- A humanoid robot's head needs one piece that joins its roll servo, its camera and the two halves of its skull.
- Datum: the servo's axis, which runs fore and aft, and the servo's front face. x sideways, z up.
- Servo: 36 mm in diameter, lying behind the face. Its output has an 8 mm pilot and four M3 threads on a 19 mm circle. Peak torque 7 N m.
- Depth camera: 90 × 25 × 25 mm, 75 g, looking forward, centred at z = 34. It has M3 threads in its back at x = ±22.5, and its cable leaves from the middle of the back.
- Skull halves: the front one is fixed at x = ±55, z = 41, the rear one at x = ±55, z = 27, with M3 screws from their own sides.
- The whole head weighs about 0.5 kg and is seen through the open skull.
- Yearly need: 100.

All four neighbours meet in nearly one plane, so a flat plate does the job without a bracket. It is 6 mm of 7075, milled to a T, polished and chromed because the open skull shows it.

The narrow foot of the T, 32 mm wide, sits on the servo's output. An 8 mm pilot centres it and four M3 screws hold it, with their heads sunk so that 3 mm of metal lies under them.

The arms spread to 122 mm to reach the skull's fixings. These are threaded right through the plate, so the face is screwed on from the front and the back of the skull from behind, and either comes off alone.

The camera's screws pass from the rear at z = 34, well above the servo's 18 mm radius, where a driver reaches them. A 12 mm hole between them lets the camera's cable straight through.

The part in FreeCAD (millimetres):

```python
"""Head plate. The origin is on the servo's axis, 18 mm behind its front face (HAND_FACE); x sideways, y backward, z up."""

import math
import FreeCAD as App
import Part
from FreeCAD import Vector


def cos(degrees):
    return math.cos(math.radians(degrees))


def sin(degrees):
    return math.sin(math.radians(degrees))


def circle_of(radius, count, first=0.5):
    """Evenly spaced spots on a circle. The first lies half a step on from the x axis, unless told."""
    return [(radius * cos(a), radius * sin(a)) for a in (360 / count * (k + first) for k in range(count))]


def both(half):
    """The corners of a symmetric outline from those of its one half."""
    return [*half, *((-u, *rest) for u, *rest in reversed(half) if u)]


CLEARANCE = {3: 3.4}
COUNTERBORE = {3: 6.2}
LEAD_IN = 0.5
BOSS_GRIP = 3
SERVO, SERVO_PILOT, SERVO_BOLTS, SERVO_PAD = 36, 8, circle_of(9.5, 4), 6  # as long as wide
CAMERA_Z = 34
CAMERA_SCREWS = both([(22.5, 34)])
FACE_SCREWS = both([(55, 41)])
SKULL_SCREWS = both([(55, 27)])

HAND_FACE = -SERVO / 2
FRONT = HAND_FACE - SERVO_PAD


def outline(corners, y):
    """The face inside corners (x, z, radius), closed by a half circle below the first and the last."""
    points = [Vector(u, y, v) for u, v, r in corners]
    first, last = points[0], points[-1]
    edges = [Part.Arc(last, Vector(0, y, first.z - first.x), first).toShape()]
    start = first
    for before, corner, after, (u, v, r) in zip(points, points[1:], points[2:], corners[1:]):
        back = (before - corner).normalize()
        onward = (after - corner).normalize()
        centre = corner + (back + onward) * (r / back.cross(onward).Length)
        reach = (centre - corner).dot(back)
        middle = centre + (corner - centre).normalize() * r
        end = corner + back * reach
        edges.append(Part.LineSegment(start, end).toShape())
        start = corner + onward * reach
        edges.append(Part.Arc(end, middle, start).toShape())
    edges.append(Part.LineSegment(start, last).toShape())
    return Part.Face(Part.Wire(edges))


def discs(d, spots, start, end):
    """Cylinders along y at spots (x, z)."""
    return [Part.makeCylinder(d / 2, end - start, Vector(u, start, v), Vector(0, 1, 0)) for u, v in spots]


plate = outline(both([(16, 0, 0), (16, 14, 6), (61, 20, 6), (61, 48, 6), (30, 56, 10)]), FRONT)
plate = plate.extrude(Vector(0, SERVO_PAD, 0))

# A round seat for the servo's output, with its lead-in
holes = discs(SERVO_PILOT, [(0, 0)], FRONT, HAND_FACE - LEAD_IN)
holes.append(Part.makeCone(SERVO_PILOT / 2, SERVO_PILOT / 2 + LEAD_IN, LEAD_IN,
                           Vector(0, HAND_FACE - LEAD_IN, 0), Vector(0, 1, 0)))

# Clearance holes, counterbored from the grip up
holes += discs(CLEARANCE[3], SERVO_BOLTS, HAND_FACE - BOSS_GRIP, HAND_FACE)
holes += discs(COUNTERBORE[3], SERVO_BOLTS, FRONT, HAND_FACE - BOSS_GRIP)

holes += discs(CLEARANCE[3], CAMERA_SCREWS, FRONT, HAND_FACE)
holes += discs(12, [(0, CAMERA_Z)], FRONT, HAND_FACE)
holes += discs(3, FACE_SCREWS + SKULL_SCREWS, FRONT, HAND_FACE)

for hole in holes:
    plate = plate.cut(hole)

result = plate
Part.show(result)
```
